A band saw's frame swivels on an iron pedestal and has to be held at any mitre from 0 to 45°. This clamp holds it, worked by one hand lever.

All radii are from the swivel's axis.

- Swivel: has a flange with a flat, machined top from radius 104 to 115 mm. Inside that, the hub rises. The flange's underside rests on the pedestal. The machined track reaches 18° past the clamp's middle when the saw is square, and 18° past it on the other side at 45°.
- Pedestal: has a heel with a flat top, level with the flange's, from 153 to 167 mm out and 58 mm wide.
- Lever: 78 mm long, on an M10 stud that screws into the pedestal at 138 mm, between flange and heel. A pull of 100 N by hand gives about 3.9 kN in the stud.
- Loosened, the clamp must let the flange slide under it, and must not turn with it.
- Coolant and chips fall on it.
- 1,500 a year.

The clamp is a small bridge: one end on the flange, the other on the heel, and the stud pulling down between them. It is cut by laser from 8 mm S235 and blackened. As flange and heel are level, it needs no step.

The stud stands about 28 mm from the middle of the flange's track and 21.5 mm from that of the heel's contact. So the flange gets 3.9 × 21.5 / 49.5 = 1.7 kN. This bends the plate most at its 11 mm hole: 1,700 × 28 / (45 × 8² / 6) = 99 MPa. A 5 mm plate would see about 254 there, more than the 235 at which S235 yields.

The inner end is cut to a radius of 104.5 mm and follows the hub with a gap of 0.5 mm. If the flange drags the plate round, its corners meet the hub and keep it square. At 56 mm wide it reaches 15.5° to either side, so it stays on the machined track.

CAD program (build123d, mm):

```python
"""Lock plate. The origin lies on the stud's axis, at the plate's underside; the swivel's axis is at x = -138."""

from build123d import *

ADD = Mode.ADD
CUT = Mode.SUBTRACT
X, Y, Z = Vector(1, 0, 0), Vector(0, 1, 0), Vector(0, 0, 1)


def at(point, way=Z, across=None):
    """The place with its origin at point, its z along way and its x along across."""
    way = Vector(way).normalized()
    guide = Vector(across) if across is not None else (Y if abs(way.X) > 0.9 else X)
    return Plane(origin=point, x_dir=guide - way * guide.dot(way), z_dir=way).location


def about(size, middle=0):
    return middle - size / 2, middle + size / 2


CLEAR = {3: 3.4, 4: 4.5, 5: 5.5, 6: 6.6, 8: 9, 10: 11, 12: 12.5, 16: 16.5}
HUB_R = 103
LOCK_X = 138
LOCK_PLATE_T = 8
LOCK_PLATE_X, LOCK_PLATE_W = (-45, 28), 56


def block(x, y, z, mode=ADD, frame=Pos()):
    with Locations(frame * Pos(sum(x) / 2, sum(y) / 2, sum(z) / 2)):
        Box(abs(x[1] - x[0]), abs(y[1] - y[0]), abs(z[1] - z[0]), mode=mode)


def bosses(diameter, places, way, length, mode=ADD):
    with Locations(*[at(place, way) for place in places]):
        Cylinder(diameter / 2, length, align=(Align.CENTER, Align.CENTER, Align.MIN), mode=mode)


def holes(diameter, places, way, depth):
    bosses(diameter, places, way, depth, CUT)


def disc(diameter, z, mode=ADD):
    bosses(diameter, [(0, 0, min(z))], Z, abs(z[1] - z[0]), mode)


with BuildPart() as plate:
    block(LOCK_PLATE_X, about(LOCK_PLATE_W), (0, LOCK_PLATE_T))
    holes(2 * HUB_R + 3, [(-LOCK_X, 0)], Z, LOCK_PLATE_T)  # its end follows the hub, which keeps it square
    fillet(plate.edges().filter_by(Axis.Z), 3)
    disc(CLEAR[10], (0, LOCK_PLATE_T), CUT)

result = plate.part
```
